Needed: one bottom closure for a small rover's body. It keeps sand and stones out and carries the batteries. Positions are x across from the centreline and y forward from the suspension axis.

- It closes the body from x −175 to 175 and y −275 to 185, under the side plates' edges.
- It is held up against four cross rails, 20 mm wide, at y −265, −170, 45 and 175.
- The rails hold M5 nuts at x ±140 on y −265, 45 and 175, and at x ±30 on y −170. At the last pair a 76 mm flange is clamped from below through this part.
- Two packs, 2.3 kg together, stand on foam between y −152 and −16. In a jolt they press with 68 N; sag should stay under 2 mm.
- Two people lift the rover, so mass counts.

This is a flat plate, so I cut it by laser from 6061 sheet and anodise it; a one-off needs no folds or ribs.

The packs stand between the rails at y −170 and 45, a span of 215 mm. With 68 N at mid-span, a 350 mm wide strip of 2 mm sheet sags 68 × 215³ / (48 × 69,000 × 233) = 0.9 mm. The floor hangs by its screws, not along the whole rail, so the true sag is somewhat more and is to be measured. A 1 mm sheet would sag eight times as much, about 7 mm. At 2 mm the floor weighs 0.87 kg.

The outline is the full 350 × 460 mm, so the side plates' lower edges are covered. Eight 5.5 mm holes match the nuts: six hold the floor, and the pair at y −170 also takes the flange's screws. That clamps the floor between flange and rail, so it needs no extra screws there. The corners have a 2 mm radius.

The model, in CadQuery:

```python
"""Floor."""

import math
import cadquery as cq

FLOOR_T = 2
CLEAR = {3: 3.4, 4: 4.5, 5: 5.5, 6: 6.6, 8: 8.4}


def ring(radius, count, start=0):
    """Points evenly spaced on a circle."""
    return [polar(radius, start + 360 * k / count) for k in range(count)]


def polar(radius, degrees):
    return radius * math.cos(math.radians(degrees)), radius * math.sin(math.radians(degrees))


def grid(xs, ys):
    return [(x, y) for x in xs for y in ys]


def both(v):
    return -v, v


LINK_L = 170
POST_SCREWS = ring(30, 2)
BODY_W = 350
REAR = -275
FRONT = 185
PROFILE = 20
END_Y, SEAM_Y = (REAR + PROFILE / 2, FRONT - PROFILE / 2), 35
ARM_RAILS = (SEAM_Y + PROFILE / 2, END_Y[1])
FLOOR_SCREWS = grid(both(140), (END_Y[0], *ARM_RAILS))


result = (
    cq.Workplane("XY", origin=(0, REAR, 0))
    .box(BODY_W, FRONT - REAR, FLOOR_T, centered=(True, False, False))
    .edges("|Z")
    .fillet(2)
    .faces(">Z")
    .workplane(origin=(0, 0, FLOOR_T))
    .pushPoints(FLOOR_SCREWS + [(x, y - LINK_L) for x, y in POST_SCREWS])
    .hole(CLEAR[5])
)
```
